- A fixed axle for a free-running embossing roller that hangs under a sliding seat.
- Datum: the seat's flat underside; distances run downward.
- Roller: from 10 to 28 mm, with a 6001 bearing (12 x 28 x 8) flush in each end.
- An M6 screw comes down through the seat and stands 6.4 mm out.
- Load: up to 135 N sideways at the roller's middle, 57 rpm.
- The roller must come off from below with a screwdriver, and its bearings must not be squeezed.
- Quantity: 600 a year.

Stress is low. At the bearing shoulder, 135 N at 9 mm bends a 12 mm journal, hollow for the thread, by about 7 N/mm². Free-cutting steel is therefore strong enough, and it turns and taps fastest.

The foot is 20 mm across, so the M6 screw clamps it flat against 135 N at 19 mm. The last millimetre before the bearing steps down to 17 mm, which touches the inner ring only.

The journal is 11.98 mm and ends at 28.1, 0.1 mm past the lower bearing. An end washer held by an M5 screw seats on the stud, not on the ring. With two bearings, a tight washer would press one inner ring toward the other through the balls.

The journal's tolerance is ± 0.01 mm, any plating included. At a full 12.00 mm it could bind in a 6001, whose bore is 11.992 to 12.000 mm, and the roller then wouldn't come off with only a screwdriver. 11.98 mm leaves 0.002 to 0.03 mm of play, which the inner rings can bear, since they stand still under a steady load.

Both ends are tapped: M6 10 mm deep at the foot, M5 8 mm deep at the tip. The core holes stay 4.7 mm apart.

The part in OpenSCAD (millimetres):

```openscad
// Wheel stud, drawn upside down: its foot, on the seat's underside, is z = 0, and +z points down in the machine.

$fn = 96;

SLIP = 0.02;  // the journal is this far under the bearings' bore, so that they slide off by hand
PLAY = 0.1;  // the journal ends this far past the lower bearing
LEAD_IN = 0.4;
PITCH = [[5, 0.8], [6, 1]];  // ISO 261 coarse threads
PLATE_TOP = 1045;
PLATE_T = 8;
PLATE_Z = PLATE_TOP - PLATE_T;
WHEEL_Z = 991;
WHEEL_H = 18;
STUD_TAPS = [10, 8];
STUD_STEP = 1;
SLIDER_H = 18;
SLIDER_Z = PLATE_Z - SLIDER_H;
UP = [0, 0, 0];
DOWN = [180, 0, 0];
eps = 0.01;

d = 20;
reach = SLIDER_Z - WHEEL_Z - WHEEL_H;
width = WHEEL_H;
end = 5;

// ISO 15: bearing 6001
bore = 12;
outside = 28;
journal = bore - SLIP;  // within 0.01 either way, any plating included
shoulder = round(bore + 0.3 * (outside - bore));
tip = reach + width + PLAY;

// A turned piece, through [diameter, z].
module turned(steps) {
    rotate_extrude()
        polygon([for (p = steps) [p[0] / 2, p[1]]]);
}

// A hole into a face that looks that way.
module drill(way, place, d, depth) {
    translate(place)
        rotate(way)
            translate([0, 0, -depth])
                cylinder(d = d, h = depth + eps);
}

// A blind thread, with the core hole three pitches deeper.
module tap(way, place, m, depth) {
    pitch = lookup(m, PITCH);
    drill(way, place, m, depth);
    drill(way, place, m - pitch, depth + 3 * pitch);
}

difference() {
    union() {
        cylinder(d = d, h = reach - STUD_STEP);
        turned([
            [0, 0], [shoulder, 0], [shoulder, reach], [journal, reach],
            [journal, tip - LEAD_IN], [journal - 2 * LEAD_IN, tip], [0, tip]
        ]);
    }
    tap(DOWN, [0, 0, 0], 6, STUD_TAPS[0]);
    tap(UP, [0, 0, tip], end, STUD_TAPS[1]);
}
```
